A machine enclosure has four corner posts. This member joins a front post to a rear one, at four heights on each side.

- The posts' facing sides are 840 mm apart. Each has a slot 8.2 mm wide behind 4.5 mm lips.
- Panels 1.5 or 6 mm thick stand above and below the member, in gaskets made for 8 mm slots; their edges need 10.7 mm of depth.
- Brackets and sensors must attach anywhere along it, also later and with hand tools.
- Worst load: screens push or pull it sideways with about 170 N, 152 mm from mid-length, and their weight pulls it down there with about 90 N; a hand pressing on them adds a couple of 21 N m there, about the vertical.
- It is lowered between standing posts, and nothing may project from its faces afterwards.
- Indoors, 15 to 35 °C.
- 240 a year.

Panels and later additions both want a slot, so I saw the member from 40 x 40 mm extruded 6063-T6 with an 8.2 mm slot in every face. The slots are 12.2 mm deep, which leaves 1.5 mm behind a panel's edge.

The length is 840 mm, square at both ends. A hidden connector at each end grips behind the post's lips. It needs only a cross hole of 11 mm, 24 mm deep and 20 mm from the end, so no bracket stands in a panel's way. Both holes enter from the same face.

The screens' 170 N bends the rail with 170 x 268 x 572 / 840 = 31 N m, and the couple adds at most 21 x 572 / 840 = 14 N m. Their weight bends it downward with 90 x 268 x 572 / 840 = 16 N m. With a section modulus of about 5,700 mm³ both ways that is at most 61,000 / 5,700 = 11 MPa, at a corner, and the deflection is about 0.3 mm. Slots and connectors set the section, not strength.

The model, in FreeCAD:

```python
"""Side rail, drawn along x with its middle at the origin. The face at +y, here called REAR, looks into the machine once the rail is fitted."""

import math
import FreeCAD as App
import Part
from FreeCAD import Vector

RIGHT = Vector(1, 0, 0)
REAR = Vector(0, 1, 0)


def grid(dx, dy, x=0, y=0):
    """The corners of a rectangle, or the ends of a line."""
    return sorted({(x + i * dx / 2, y + j * dy / 2) for i in (-1, 1) for j in (-1, 1)})


def drilled(d, depth, spot, down, angle=140):
    """A blind hole down from the spot, ending in the drill's point."""
    point = d / 2 / math.tan(math.radians(angle / 2))
    hole = Part.makeCylinder(d / 2, depth, spot, down)
    return hole.fuse(Part.makeCone(d / 2, 0, point, spot + down * depth, down))


DEPTH = 1000
CELL = 40  # 40 series profile, slot 8
SLOT, LIP, SLOT_DEEP, SLOT_WIDE, CORE = 8.2, 4.5, 12.2, 20, 6.8
POST_Y = DEPTH / 2 - CELL
SIDE_RAIL = 2 * (POST_Y - CELL)
ANCHOR_AT, ANCHOR_HOLE, ANCHOR_DEEP = 20, 11, 24  # cross hole of a hidden connector


def t_slots(length, angles):
    """The slots and hollows of one 40 mm cell; 0 degrees opens toward +z."""
    face, lip, floor = CELL / 2, CELL / 2 - LIP, CELL / 2 - SLOT_DEEP
    half = [
        (SLOT / 2, face),
        (SLOT / 2, lip),
        (SLOT_WIDE / 2, lip),
        (SLOT_WIDE / 2, SLOT_WIDE / 2 + 2),
        (floor - 2, floor),
    ]
    outline = half[::-1] + [(-u, v) for u, v in half]
    points = [Vector(-length / 2, u, v) for u, v in outline]
    slot = Part.Face(Part.makePolygon(points + points[:1])).extrude(RIGHT * length)
    voids = [slot.rotated(Vector(0, 0, 0), RIGHT, angle) for angle in angles]
    voids.append(Part.makeCylinder(CORE / 2, length, Vector(-length / 2, 0, 0), RIGHT))
    for y, z in grid(30, 30):
        voids.append(Part.makeBox(length, 5.5, 5.5, Vector(-length / 2, y - 5.5 / 2, z - 5.5 / 2)))
    return voids


def rail(length):
    bar = Part.makeBox(length, CELL, CELL, Vector(-length / 2, -CELL / 2, -CELL / 2))
    bar = bar.makeFillet(1.5, [e for e in bar.Edges if abs(e.Length - length) < 1e-6])
    return bar.cut(t_slots(length, (0, 90, 180, 270)))


def anchor_holes(length):
    return grid(length - 2 * ANCHOR_AT, 0)


length = SIDE_RAIL

bar = rail(length)
bar = bar.cut([
    drilled(ANCHOR_HOLE, ANCHOR_DEEP, Vector(x, CELL / 2, z), -REAR, 118)
    for x, z in anchor_holes(length)
])

result = bar.removeSplitter()
Part.show(result)
```
